A mitre gear on a hand crank needs a bearing in the side of a jack's steel tube. Distances run outward along the crank from the tube's axis. The gear's back face is at 21 mm, and its 22 mm hub runs out from there to 39 mm. The tube's outside is at 26 mm, with a 30 mm hole for this part. A plastic housing closes over it with a pocket 36.3 mm wide whose floor is at 30.2 mm. Someone leaning on the crank at its stop loads the bearing with 2 kN sideways and 0.5 kN outward. Sea water floods the tube, and grease comes only after rinsing. Yearly need: 20.

The bearing turns slowly, by hand, with poor lubrication and salt water, which suits phosphor bronze. It is turned from rod.

It takes load in two directions. The 22.2 mm bore carries the hub over a length of 8.3 mm between its lead-ins, so 2 kN gives 2,000 / (22 × 8.3) = 11 MPa. The inner end stands 0.1 mm off the gear's back and takes its outward push.

A 29.8 mm nose fits the hole in the tube. Outside the tube is a flange, 36 mm across and 4 mm thick. It stops the bush from falling inward, and the floor of the housing's pocket, 0.2 mm away, stops it from moving out. So it needs no screw or press fit, and can be changed by hand once crank and housing are off. Both ends of the bore have a small lead-in for the hub.

CAD program (build123d, mm):

```python
"""Gear bush."""

from build123d import *

OUTER_D = 52
GEAR_BACK = 21
GEAR_HUB = 22
GEAR_BUSH = ((29.8, GEAR_BACK + 0.1), (36, OUTER_D / 2), (36, 30))


def rod(at, along, d, length, mode=Mode.ADD):
    add(Solid.make_cylinder(d / 2, length, Plane(Vector(at), z_dir=along)), mode=mode)


def hole(at, along, d, depth):
    rod(at, along, d, depth, Mode.SUBTRACT)


def drill(bores):
    for b in bores:
        hole(b.at, b.along, b.ream or b.d, b.depth)
        if b.tap:
            hole(b.at, b.along, b.tap, b.tap_depth)


def outline(points, radii=None, plane=Plane.XY):
    """A polygon with a radius, or none, at each corner."""
    with BuildSketch() as sketch:
        Polygon(*points, align=None)
        for point, radius in zip(points, radii or ()):
            if radius:
                fillet(sketch.vertices().sort_by_distance((*point, 0))[0], radius)
    return plane * sketch.sketch.face() if sketch.sketch.face().normal_at().Z > 0 else plane * -sketch.sketch.face()


def turned(outer, inner=None):
    """The half section of a turned piece, from its outer and inner steps (diameter, z), both with z rising."""
    inner = inner or ((0, outer[0][1]), (0, outer[-1][1]))
    return outline([(d / 2, z) for d, z in (*outer, *inner[::-1])], plane=Plane.XZ)


def lathe_piece(outer, inner=None, bores=()):
    with BuildPart() as piece:
        revolve(turned(outer, inner), Axis.Z)
        drill(bores)
    return piece.part


def plain(d, z0, z1, lead=0.5):
    """One diameter, with a lead-in at both ends: negative in a bore."""
    return (d - 2 * lead, z0), (d, z0 + abs(lead)), (d, z1 - abs(lead)), (d - 2 * lead, z1)


def stepped(steps, bore):
    """A bush, from its diameters and where each begins."""
    return [p for (d, a), (_, b) in zip(steps, steps[1:]) for p in ((d, a), (d, b))], plain(bore + 0.2, steps[0][1], steps[-1][1], -0.3)


GEAR_BEARING = stepped(GEAR_BUSH, GEAR_HUB)

result = lathe_piece(*GEAR_BEARING)
```
